At the elbow of a palletizing robot this link passes the levelling force from a rear rod to an upper rod, so that the tool stays upright. Take the elbow axis and the outer pin face as datum: the hub runs on two taper bearings 50 × 90 × 21.75 mm whose outer rings back onto planes 54 and 70 mm inboard; a 60 × 90 × 10 mm shaft seal closes the hub's inboard bore, a cap with an O-ring closes the outboard one over the tie rod's nut, and the journal's ring nut begins 108 mm inboard; the rear rod's 30 mm pin stands 265 mm behind and 140 above, pointing outboard from the datum face, and the upper rod's equal pin 230 ahead and 190 above, pointing inboard from a face 47 mm in. Each rod pulls 20.5 mm off its face with up to about 5.5 kN, reversing at every swing, in a dusty, hosed-down hall; 300 links a year.

The two rods pull on opposite faces, 88 mm apart, so they twist the link as well as pull it, and the load reverses for life. That asks for fatigue strength, hence ductile iron, sand-cast flat.

The shape is a triangle. Two bars run from the hub to the pins and a third joins the pins, so much of the force passes straight across. All three bars lie on the plane midway between the pin faces, which shares the twist between them. They are 34 to 38 mm thick, pocketed from both sides to a 16 mm web.

The hub is 130 mm across, 18 to 20 mm of iron round the bearings, and is bored from both ends. The 16.5 mm shoulder left between the two seats backs both outer rings.

Each pin sits 18 mm deep in a 96 mm boss, with an M12 thread behind it for its screw.

CAD program (FreeCAD, mm):

```python
"""Elbow link. The elbow axis is the y axis, x points ahead and z up; the datum face stands at y = -222, and outboard is -y."""

import math
import FreeCAD as App
import Part
from FreeCAD import Vector

REAR_X, REAR_Z = -265, 140  # lower levelling loop
FRONT_X, FRONT_Z = 230, 190  # upper levelling loop
Y = Vector(0, 1, 0)
Z = Vector(0, 0, 1)
DRAFT = 1.5
STOCK = 3  # left on cast faces that are machined
GRIP = 0.04  # of a P7 seat on a bearing's outer ring
FIXTURE_HOLE = 6.8  # holds a piece on the machine, then takes cable ties or a plug
MOUTH = 0.6  # breaks the edge of a hole that stays open


def turned(half, at, way=Y):
    """A solid turned about an axis through at, from a half profile (radius, height along way)."""
    out = way.cross(Z)
    points = [at + out * a + way * b for a, b in half]
    return Part.Face(Part.makePolygon(points + points[:1])).revolve(at, way, 360)


def seat(at, way, d, height, fit=False, lead=0.8):
    """The space of a seat; one with a fit gets a lead at its mouth."""
    r = d / 2
    mouth = [(r, height - lead), (r + lead, height)] if fit else [(r, height)]
    return turned([(0, 0), (r, 0), *mouth, (0, height)], Vector(at), way)


def through_walls(spots, near, far, d=FIXTURE_HOLE):
    """Holes (x, z) from near to far, with a countersink at each mouth."""
    r, length = d / 2, far - near
    half = [(0, -0.8), (r + MOUTH, -0.8), (r + MOUTH, 0), (r, MOUTH),
            (r, length - MOUTH), (r + MOUTH, length), (r + MOUTH, length + 0.8), (0, length + 0.8)]
    return [turned(half, Vector(a, near, b)) for a, b in spots]


LUG_Y = -222
PIN_D, PIN_PILOT = 30, 18  # levelling rods' pins


def pin_seat(at, way):
    return seat(Vector(at) - way * PIN_PILOT, way, PIN_D, PIN_PILOT, True)


def pin_thread(at, way):
    """An M12 thread, 25 deep in a tap drill's hole of 35."""
    d, r, thread, depth = 12, 10.3 / 2, 25, 35
    half = [(0, -0.8), (d / 2, -0.8), (d / 2, thread), (r, thread), (r, depth), (0, depth + 0.6 * r)]
    return turned(half, Vector(at) - way * PIN_PILOT, -way)


LEVEL_R = 48
LINK_IN, LINK_HUB_IN, LINK_HUB_R = -175, -116, 65
LINK_MID = (LUG_Y + LINK_IN) / 2
ELBOW_BEARING = (50, 90, 21.75)
NEAR_JOURNAL_Y = -51
LINK_BEARINGS = (79, 139)  # backs of the two inner rings, outboard from NEAR_JOURNAL_Y
LINK_SEATS = [
    seat((0, LUG_Y, 0), -Y, 2 * LINK_HUB_R + 4, 5),
    seat((0, NEAR_JOURNAL_Y - LINK_BEARINGS[1] + ELBOW_BEARING[2], 0), -Y, ELBOW_BEARING[1] - GRIP, NEAR_JOURNAL_Y - LINK_BEARINGS[1] + ELBOW_BEARING[2] - LUG_Y, True),
    seat((REAR_X, LUG_Y, REAR_Z), -Y, 2 * LEVEL_R + 6, 5),
    pin_seat((REAR_X, LUG_Y, REAR_Z), -Y),
    seat((0, LINK_HUB_IN, 0), Y, 2 * LINK_HUB_R + 4, 5),
    seat((0, NEAR_JOURNAL_Y - LINK_BEARINGS[0] - ELBOW_BEARING[2], 0), Y, ELBOW_BEARING[1] - GRIP, LINK_HUB_IN - NEAR_JOURNAL_Y + LINK_BEARINGS[0] + ELBOW_BEARING[2], True),
    seat((FRONT_X, LINK_IN, FRONT_Z), Y, 2 * LEVEL_R + 6, 5),
    pin_seat((FRONT_X, LINK_IN, FRONT_Z), Y),
]
LINK_FIXTURE = [hole for points, half in (([(REAR_X * 0.4, REAR_Z * 0.4), (FRONT_X * 0.4, FRONT_Z * 0.4), (120, 189)], 8), ([(-174, 159)], 18))
                for hole in through_walls(points, LINK_MID - half, LINK_MID + half)]
LINK_HOLES = [pin_thread((REAR_X, LUG_Y, REAR_Z), -Y), pin_thread((FRONT_X, LINK_IN, FRONT_Z), Y)]


def corners(points):
    """The circles that round a polygon's corners (a, b, radius), anticlockwise; a hollow corner gets a negative radius."""
    if sum(p[0] * q[1] - q[0] * p[1] for p, q in zip(points, points[1:] + points[:1])) < 0:
        points = points[::-1]
    wheels = []
    for before, (a, b, r), after in zip(points[-1:] + points[:-1], points, points[1:] + points[:1]):
        u = Vector(a - before[0], b - before[1], 0).normalize()
        v = Vector(after[0] - a, after[1] - b, 0).normalize()
        centre = Vector(a, b, 0) + (v - u).normalize() * (r / math.sqrt((1 + u.dot(v)) / 2))
        wheels.append((centre.x, centre.y, math.copysign(r, u.cross(v).z)))
    return wheels


def belt(wheels, y, inset=0.0):
    """The outline, at y, of a belt laid anticlockwise round circles (x, z, radius)."""
    headings = []
    for (a, b, r), (c, d, s) in zip(wheels, wheels[1:] + wheels[:1]):
        headings.append(math.atan2(d - b, c - a) - math.asin((s - r) / math.hypot(c - a, d - b)))

    def touch(wheel, heading):
        a, b, r = wheel
        return Vector(a + (r - inset) * math.sin(heading), y, b - (r - inset) * math.cos(heading))

    edges = []
    for k, wheel in enumerate(wheels):
        turn = (headings[k] - headings[k - 1]) % (2 * math.pi)
        if wheel[2] < 0:
            turn -= 2 * math.pi
        on, off = touch(wheel, headings[k - 1]), touch(wheel, headings[k])
        halfway = touch(wheel, headings[k - 1] + turn / 2)
        following = touch(wheels[(k + 1) % len(wheels)], headings[k])
        edges += [Part.Arc(on, halfway, off).toShape(), Part.LineSegment(off, following).toShape()]
    return Part.Wire(edges)


def rounded(solid, low, high, edge, mid):
    """Rounds the rims at low and high, but not one at mid."""
    if not edge:
        return solid
    rims = [e for e in solid.Edges if any(t != mid and all(abs(v.Y - t) < 1e-4 for v in e.Vertexes) for t in (low, high))]
    return solid.makeFillet(edge, rims)


def slab(wheels, low, high, edge=0, mid=None, draft=DRAFT):
    """A cast plate from low to high along y (outline in x, z), drafted both ways from mid, its edges rounded."""
    mid = (low + high) / 2 if mid is None else mid
    outlines = [belt(wheels, t, abs(t - mid) * math.tan(math.radians(draft))) for t in sorted({low, mid, high})]
    return rounded(Part.makeLoft(outlines, True, True), low, high, edge, mid)


def drum(a, b, r, low, high, edge=0, mid=None, draft=DRAFT):
    """A round cast boss, placed and drafted like a slab."""
    mid = (low + high) / 2 if mid is None else mid
    side = [(r - abs(t - mid) * math.tan(math.radians(draft)), t) for t in sorted({low, mid, high})]
    solid = rounded(turned([(0, low), *side, (0, high)], Vector(0, 0, 0)), low, high, edge, mid)
    return solid.rotated(Vector(0, 0, 0), Y, 137).translated(Vector(a, 0, b))


def elbow_link_outside():
    bars = ([(0, 0, 24), (REAR_X, REAR_Z, 21)], [(0, 0, 19), (FRONT_X, FRONT_Z, 17)], [(REAR_X, REAR_Z + 10, 18), (FRONT_X, FRONT_Z + 10, 18)])
    link = None
    for wheels, half in zip(bars, (19, 17, 18)):
        bar = slab(wheels, LINK_MID - half, LINK_MID + half, 4, draft=3)
        link = link.fuse(bar).removeSplitter() if link else bar
    for ((a, b, r), (c, d, s)), half in zip(bars, (19, 17, 18)):  # each bar is of H section
        hollow = [(a + (c - a) * f, b + (d - b) * f, r + (s - r) * f - 8) for f in ((0.3, 0.7) if a == 0 else (0.22, 0.8))]
        for way in (1, -1):
            low, high = sorted((LINK_MID + way * 8, LINK_MID + way * (half + 2)))
            link = link.cut(slab(hollow, low, high, 3, LINK_MID + way * (half + 2), draft=6))
    for web in ([(-255, 146, 4), (-178, 100, 4), (-196, 130, 22), (-172, 156, 4)], [(222, 192, 4), (140, 186, 4), (172, 168, 22), (152, 134, 4)]):
        link = link.fuse(slab(corners(web), LINK_MID - 7, LINK_MID + 7, 2, draft=3)).removeSplitter()
    for boss in (
        drum(0, 0, LINK_HUB_R, LUG_Y - STOCK, LINK_HUB_IN + STOCK, 5, LINK_MID),
        drum(REAR_X, REAR_Z, LEVEL_R, LUG_Y - STOCK, LINK_IN, 5, LINK_MID),
        drum(FRONT_X, FRONT_Z, LEVEL_R, LUG_Y, LINK_IN + STOCK, 5, LINK_MID),
    ):
        link = link.fuse(boss).removeSplitter()
    return link.cut(drum(FRONT_X, FRONT_Z, 30, LUG_Y - 4, LUG_Y + 3, 2, LUG_Y - 4, draft=20))


def elbow_link_cores():
    return [drum(0, 0, 39, -255, -85, 0, LINK_MID, draft=0.6)]


casting = elbow_link_outside()
for tool in elbow_link_cores() + LINK_SEATS + LINK_FIXTURE + LINK_HOLES:
    casting = casting.cut(tool)

result = casting.removeSplitter()
Part.show(result)
```
